Two bearings of 26 mm outside diameter sit in a bored flange, with the shim on their outer rings nominally 1.5 mm below the flange face. The shim's thickness is picked at assembly, so that this part nips the rings by 0.02 to 0.05 mm. This part must clamp those rings and hold up to 2,300 N of outward thrust from the drive screw of a linear stage. Take the flange face and the bore axis as datums. The flange has four M3 threads on a 43 mm circle, the first at 20 degrees. Four 8 mm posts stand on it on a 54 mm circle at 0, 90, 180 and 270 degrees. An 18 mm lock nut turns in the middle. A cover tube, 34 mm inside and 40 mm outside, ends 2.8 mm above the face and must be centred on the bearings. We need 150 a year, for indoor use.

The part has to pass the bearings' axis on to the tube, so both locating diameters are turned on one piece. C45 bar is strong enough in a thin plate, and is blackened.

On the bearing side a pilot of 25.95 mm enters the bore by 1.5 mm and presses on the shim. That is just the shim's nominal depth, so the nip comes from the picked shim. On the other side a 33.95 mm spigot, 2 mm high, centres the tube. The 22 mm bore leaves 2 mm round the lock nut.

The plate between them is 52 mm across and 2.5 mm thick, which leaves 0.3 mm below the end of the tube. That end passes over the M3 screws, so they are countersunk. The posts stand at the plate's rim, and four 12 mm notches clear them by 2 mm.

At 2,300 N the thrust adds 2,300 / (4 x 5.03) = 114 MPa to the four M3 screws, which is acceptable for high-tensile screws.

CAD program (build123d, mm):

```python
"""Bearing retainer. Its pilot clamps the outer rings through the shim; the spigot on the other side centres the coupling tube. The standoffs pass through its notches."""

import math
from build123d import *

CLEAR = {2: 2.4, 3: 3.4, 4: 4.5, 5: 5.5, 6: 6.6}
COUNTERSINK = 2.24  # x d, ISO 10642
NOTCH_X = 16.5
SHOULDER_X = 0.5
FLANGE_T = 6
BEARING_D, BEARING_W, BEARING_STOP_D = 26, 8, 22  # matched 7000 pair, back to back: clamping the rings face to face gives the preload ground into them
SPACER_L = 4
SHIM_T = 0.5
FLANGE_X = NOTCH_X + FLANGE_T
BEARING_X = SHOULDER_X + SPACER_L
RETAINER_D, RETAINER_T, RETAINER_NOTCH = 52, 2.5, 12
RETAINER_SPIGOT, RETAINER_SCREW_R, RETAINER_SCREW_ANGLE = 2, 21.5, 20
RETAINER_PILOT = FLANGE_X - BEARING_X - 2 * BEARING_W - SHIM_T
STANDOFF_R = 27
TUBE_BORE = 34
TUBE_PLAY = 0.05
DOWN = (Align.CENTER, Align.CENTER, Align.MAX)
X, Y, Z = Vector(1, 0, 0), Vector(0, 1, 0), Vector(0, 0, 1)


def facing(point, way, x_dir=None):
    """The place at a point whose z points the given way."""
    return Plane(origin=point, x_dir=x_dir or (Y if abs(way.X) > 0.9 else X), z_dir=way).location


def circle_of(radius, count, start=0, about=(0, 0)):
    turns = [math.radians(start + n * 360 / count) for n in range(count)]
    return [(about[0] + radius * math.cos(a), about[1] + radius * math.sin(a)) for a in turns]


def drill(points, out, d, depth, mouth=0):
    """Holes from the points into a face that looks the way out; mouth: the diameter of a 90 degree countersink."""
    with Locations(*[facing(p, out) for p in points]):
        Cylinder(d / 2, depth, align=DOWN, mode=Mode.SUBTRACT)
        if mouth:
            Cone(d / 2, mouth / 2, (mouth - d) / 2, align=DOWN, mode=Mode.SUBTRACT)


def half_section(points):
    """A turned piece's section (radius, z), for revolve."""
    with BuildSketch(Plane.XZ) as section:
        Polygon(*points, align=None)
    return section.sketch


RETAINER_SCREWS = circle_of(RETAINER_SCREW_R, 4, RETAINER_SCREW_ANGLE)
RETAINER_PILOT_R, RETAINER_SPIGOT_R, RETAINER_EDGE = (BEARING_D - TUBE_PLAY) / 2, (TUBE_BORE - TUBE_PLAY) / 2, 0.3

c, top = RETAINER_EDGE, RETAINER_T + RETAINER_SPIGOT
with BuildPart() as retainer:
    revolve(half_section([(BEARING_STOP_D / 2, -RETAINER_PILOT), (RETAINER_PILOT_R - c, -RETAINER_PILOT), (RETAINER_PILOT_R, c - RETAINER_PILOT), (RETAINER_PILOT_R, 0),
                          (RETAINER_D / 2, 0), (RETAINER_D / 2, RETAINER_T), (RETAINER_SPIGOT_R, RETAINER_T), (RETAINER_SPIGOT_R, top - c),
                          (RETAINER_SPIGOT_R - c, top), (BEARING_STOP_D / 2, top)]))
    drill([(x, y, RETAINER_T) for x, y in circle_of(STANDOFF_R, 4)], Z, RETAINER_NOTCH, RETAINER_T)
    drill([(x, y, RETAINER_T) for x, y in RETAINER_SCREWS], Z, CLEAR[3], RETAINER_T, 3 * COUNTERSINK)

result = retainer.part
```
